The pinion sits on a servo motor's shaft and drives the waist of a welding robot. Measured from the motor's face, the shaft is 19 mm across and 40 mm long, with a 6 x 6 x 20 key between 9 and 29 mm and an M6 thread in its end; the motor's pilot stands 5 mm proud, and the shaft has a 25 mm shoulder at 6 mm. The mating wheel has 68 teeth of module 2, lies between 30 and 44 mm, and its axis is 88 mm away. Torque is 4.8 N m, with peaks of 14.4 N m, at 3,000 rpm in grease and in both directions. The pinion goes in through a 48 mm bore. Yearly need: 300.

An 88 mm centre distance with 68 teeth of module 2 leaves 20 teeth for the pinion. Its 44 mm tip circle passes the 48 mm bore with 2 mm to spare all round.

The peak puts 14.4 / 0.020 = 720 N on a tooth, about 80 MPa at the root over the 14 mm of contact. Wear over many reversals matters more, so it is 16MnCr5, turned, broached, hobbed, case-hardened and ground. The teeth run from 29 to 45 mm, 1 mm past the wheel on each side, so small errors in height cost no contact. Each tooth is thinned by 0.05 mm for backlash.

A 32 mm hub reaches back to the shaft's shoulder at 6 mm, just clear of the pilot, and covers the whole key. The bore ends at 40.5 mm, half a millimetre past the shaft, so a washer under the M6 screw clamps the pinion and not the shaft's end. A 26 mm recess sinks that washer among the teeth.

CAD program (build123d, mm):

```python
"""Waist pinion."""

import math
from build123d import *

LEAD = 0.5  # lead-in chamfer of seats and spigots
CUT = Mode.SUBTRACT
HERE = Location()


def polar(r, angle):
    return r * math.cos(math.radians(angle)), r * math.sin(math.radians(angle))


def outline(points):
    """A face through corners (u, v), or (u, v, radius) where the corner is rounded."""
    turns = []
    for k, point in enumerate(points):
        here, before, after = (Vector(*p[:2]) for p in (point, points[k - 1], points[(k + 1) % len(points)]))
        if len(point) > 2 and point[2]:
            a, b = (before - here).normalized(), (after - here).normalized()
            half = math.acos(a.dot(b)) / 2
            run = point[2] / math.tan(half)
            turns.append([here + a * run, here + (a + b).normalized() * point[2] * (1 / math.sin(half) - 1), here + b * run])
        else:
            turns.append([here])
    edges = []
    for turn, following in zip(turns, turns[1:] + turns[:1]):
        if len(turn) > 1:
            edges.append(Edge.make_three_point_arc(*turn))
        if (following[0] - turn[-1]).length > 1e-6:
            edges.append(Edge.make_line(turn[-1], following[0]))
    face = Face(Wire(edges))
    return face if face.normal_at().Z > 0 else outline(points[::-1])


def oblong(u0, u1, v0, v1, r=0):
    return [(u0, v0, r), (u1, v0, r), (u1, v1, r), (u0, v1, r)]


def pad(points, height, at=HERE, draft=0, both=False, mode=Mode.ADD):
    extrude(at * outline(points), height, taper=draft, both=both, mode=mode)


def turned(profile, at=HERE, mode=Mode.ADD):
    """Revolves (radius, height) corners about the work plane's normal."""
    revolve(at * Rot(90, 0, 0) * outline(profile), Axis(at.position, Plane(at).z_dir), mode=mode)


def rim(r, z0, z1, c=LEAD):
    """Profile corners up the outside of a round, chamfered at both ends."""
    return [(r - c, z0), (r, z0 + c), (r, z1 - c), (r - c, z1)]


def throat(r, z1, z0, c=LEAD):
    """Profile corners down a bore, chamfered at both ends."""
    return [(r + c, z1), (r, z1 - c), (r, z0 + c), (r + c, z0)]


MOTORS = {
    110: dict(pcd=130, screw=8, pilot=95, spigot=5, shaft=19, reach=40, key=6, ear=12, corner=146, body=134, length=178, cap=86, grams=5600, says="1.5 kW, 4.8 N m, 6 A"),
    80: dict(pcd=90, screw=6, pilot=70, spigot=3, shaft=19, reach=32, key=6, ear=8, corner=104, body=112, length=138, cap=66, grams=2900, says="750 W, 2.4 N m, 3.4 A"),
    60: dict(pcd=70, screw=5, pilot=50, spigot=3, shaft=14, reach=30, key=0, ear=7, corner=80, body=72, length=100, cap=54, grams=1100, says="200 W, 0.64 N m, 1.3 A"),
}
KEYWAY_TOP = 12.3
WAIST_GEAR = dict(module=2, teeth=68, pinion=20, low=196, width=14, backlash=0.1)
MOTOR_DECK = 240


def flank(module, teeth, backlash, r):
    """Half the angle, in degrees, that a 20 degree involute tooth takes up at radius r."""
    base, involute = module * teeth / 2 * math.cos(math.radians(20)), lambda a: math.tan(a) - a
    return math.degrees((math.pi * module / 2 - backlash) / (module * teeth) + involute(math.radians(20)) - involute(math.acos(min(base / r, 1))))


def gear_face(module, teeth, backlash):
    pitch = module * teeth / 2
    root, tip = pitch - 1.25 * module, pitch + module
    start, edges = max(root, pitch * math.cos(math.radians(20))), []
    for k in range(teeth):
        at = lambda r, side, tooth=k: Vector(*polar(r, tooth * 360 / teeth + side * flank(module, teeth, backlash, r)))
        for side in (-1, 1):
            edges.append(Edge.make_three_point_arc(at(start, side), at((start + tip) / 2, side), at(tip, side)))
            if start > root:
                edges.append(Edge.make_line(at(root, side), at(start, side)))
        edges += [Edge.make_three_point_arc(at(tip, -1), at(tip, 0), at(tip, 1)), Edge.make_three_point_arc(at(root, 1), at(root, 0, k + 0.5), at(root, -1, k + 1))]
    face = Face(Wire(edges))
    return face if face.normal_at().Z > 0 else -face


PINION_TEETH_AT = (MOTOR_DECK - WAIST_GEAR["low"] - WAIST_GEAR["width"] - 1, MOTOR_DECK - WAIST_GEAR["low"] + 1)


def pinion_profile(stock=0):
    g, m, (z0, z1) = WAIST_GEAR, MOTORS[110], PINION_TEETH_AT
    start, floor, bore = m["spigot"] + 1, m["reach"] + 0.5, m["shaft"] / 2 - stock
    return [*rim(16, start, z0)[:2], (16, z0), *rim(g["module"] * (g["pinion"] / 2 + 1), z0, z1), (13, z1), (13, floor), (bore, floor), *throat(bore, floor, start)[2:]]


g, key = WAIST_GEAR, MOTORS[110]["key"]
with BuildPart() as pinion:
    turned(pinion_profile())
    extrude(gear_face(g["module"], g["pinion"], g["backlash"] / 2), 50, mode=Mode.INTERSECT)
    pad(oblong(0, KEYWAY_TOP, -key / 2, key / 2), 50, mode=CUT)

result = pinion.part
```
